The rear of an air nailer's magazine hangs from a lug under the handle, and this piece joins the two. Positions are from the front magazine bolt, along and square to the magazine.
- Magazine: flat side wall, two M5 bolts 67 mm apart, nuts on the bracket's side.
- Lug: flat face parallel to that wall and 21 mm out from it; one M6 bolt, 23 mm behind the front M5 and 14 mm below it. Its lock nut, 10 mm across flats and 7 mm high, sits on the magazine's side and needs room for a spanner.
- Load: if someone jerks the tool up by the magazine's end, the lug's bolt sees about 190 N in any direction.
- The joint is undone on site to clear bad jams.
- Rain and dust; 4,000 a year.

Two parallel faces 21 mm apart, with access between them, suggest a hat: two feet on the magazine, two legs and a crown against the lug. It is open above and below, so a spanner reaches the nut. At this number it is laser cut and bent from S355, then blackened, with no press tool.

The strip is 20 mm wide and 2.5 mm thick. The worst pull is straight out from the magazine. Taken as a simple beam between the M5 bolts, the crown sees 190 × 23 × 44 / 67 = 2.9 N·m at the bolt hole. There 13.4 mm of width is left, so the stress is about 205 MPa, against 355 MPa of yield.

The legs are cut as parallelograms, which sets the crown 14 mm lower without a twist. The bends have a 2.5 mm inside radius, and the M6 hole's edge stays 4 mm from the nearest one, so it keeps its shape.

The model, in OpenSCAD:

```openscad
// Bracket. A hat on the magazine's far side that reaches out to the handle's lug.

$fn = 96;

LUG_U = 241;
LUG_V = -15;
LUG_W = 36;
MAG_W = 15;
BRACKET_BOLTS = [[218, -1], [285, -1]];
BRACKET_T = 2.5;

front = BRACKET_BOLTS[0][0];
rear = BRACKET_BOLTS[1][0];
v = BRACKET_BOLTS[0][1];
t = BRACKET_T;
r = 2.5;
foot = 8;
wide = 20;
drop = v - LUG_V;
outer = r + t; // outside radius of the bends
low = MAG_W + outer;
high = LUG_W - outer;
eps = 0.01;

// Points of a quarter bend around c, from angle a to angle b
function bend(c, radius, a, b) =
    let (n = $fn / 4)
    [for (i = [0:n]) c + radius * [cos(a + (b - a) * i / n), sin(a + (b - a) * i / n)]];

// The bent sheet, seen along Z
module hat() {
    front_foot = [front + foot, low];
    front_crown = [front + foot + outer + r, high];
    rear_crown = [rear - foot - outer - r, high];
    rear_foot = [rear - foot, low];

    translate([0, 0, LUG_V - wide / 2])
        linear_extrude(wide + drop)
            polygon(concat(
                [[front - 8, MAG_W]],
                bend(front_foot, outer, -90, 0),
                bend(front_crown, r, 180, 90),
                bend(rear_crown, r, 90, 0),
                bend(rear_foot, outer, 180, 270),
                [[rear + 8, MAG_W], [rear + 8, MAG_W + t]],
                bend(rear_foot, r, 270, 180),
                bend(rear_crown, outer, 0, 90),
                bend(front_crown, outer, 90, 180),
                bend(front_foot, r, 0, -90),
                [[front - 8, MAG_W + t]]
            ));
}

// The side view: the legs slant from the bolts down to the lug
module side() {
    translate([front - 8 - eps, 0, 0])
        rotate([90, 0, 90])
            linear_extrude(rear - front + 16 + 2 * eps)
                polygon([
                    [MAG_W, v - wide / 2],
                    [low, v - wide / 2],
                    [high, LUG_V - wide / 2],
                    [LUG_W, LUG_V - wide / 2],
                    [LUG_W, LUG_V + wide / 2],
                    [high, LUG_V + wide / 2],
                    [low, v + wide / 2],
                    [MAG_W, v + wide / 2]
                ]);
}

// The front view: the feet have round corners
module face() {
    rotate([90, 0, 0])
        translate([0, 0, -LUG_W - eps])
            linear_extrude(LUG_W - MAG_W + 2 * eps) {
                offset(r = 3) offset(delta = -3)
                    translate([front - 8, v - wide / 2])
                        square([rear - front + 16, wide]);
                translate([front + foot, LUG_V - wide / 2])
                    square([rear - front - 2 * foot, wide + drop]);
            }
}

module hole(at, radius) {
    rotate([90, 0, 0])
        translate([at[0], at[1], -LUG_W - eps])
            cylinder(h = LUG_W + eps, r = radius);
}

difference() {
    intersection() {
        hat();
        side();
        face();
    }
    for (bolt = BRACKET_BOLTS)
        hole(bolt, 2.75);
    hole([LUG_U, LUG_V], 3.3);
}
```
